Three motor leads, each 5 mm over its insulation, leave a drone's sealed controller housing through a slot in its 6 mm thick roof, and this part must keep water and dust out there to IP67. The slot is 24.5 mm long and 9.5 mm wide with round ends; the leads stand in a row on its long centreline, one in the middle and one 7.5 mm to each side, and already carry their plug when the seal is fitted. The place is warm, shakes with the motor, and occurs 400 times a year.

The leads can't be threaded through closed holes once their plug is on, so the seal has to open. It is a flat piece cut from 4 mm silicone sheet, which stays soft when warm and lies wholly within the 6 mm roof.

From each hole a 0.4 mm slit runs to the same long edge. The piece is 0.3 mm larger than the slot all round, 25.1 × 10.1 mm, and its holes are 4.4 mm for the 5 mm leads. Pressed in, the rubber between lead and slot goes from 2.85 to 2.25 mm, a squeeze of 21 %, and between two leads from 3.1 to 2.5 mm, or 19 %. That squeeze also shuts the slits. They remain the likeliest leak, so the immersion test has to include them.

The part in CadQuery (millimetres):

```python
"""Phase grommet. The origin lies on the motor's axis, level with the roof's underside; the slot's long centreline is at y = 34.2."""

import cadquery as cq

PHASE_LEAD = 5
GROMMET_T = 4
PHASE_GRIP = 0.3
LEAD_GRIP = 0.3
GROMMET_SLIT = 0.4  # the grommets go round the finished leads, and their seats squeeze the slits shut
CABLE_HOLE = 50
PHASE_Y, PHASE_PITCH, PHASE_SLOT = 34.2, 7.5, 9.5
PHASE_HOLES = [(k * PHASE_PITCH, PHASE_Y) for k in (-1, 0, 1)]


def slits(points):
    """From each point to a grommet's rim, along +y."""
    return (
        cq.Workplane("XY")
        .pushPoints([(x, y + CABLE_HOLE / 2) for x, y in points])
        .rect(GROMMET_SLIT, CABLE_HOLE)
        .extrude(GROMMET_T)
    )


def phase_slot(grip=0):
    width = PHASE_SLOT + 2 * grip
    return (
        cq.Workplane("XY")
        .pushPoints([(0, PHASE_Y)])
        .slot2D(2 * PHASE_PITCH + width, width)
        .extrude(GROMMET_T)
    )


result = (
    phase_slot(PHASE_GRIP)
    .pushPoints(PHASE_HOLES)
    .circle((PHASE_LEAD - 2 * LEAD_GRIP) / 2)
    .cutThruAll()
    .cut(slits(PHASE_HOLES))
)
```
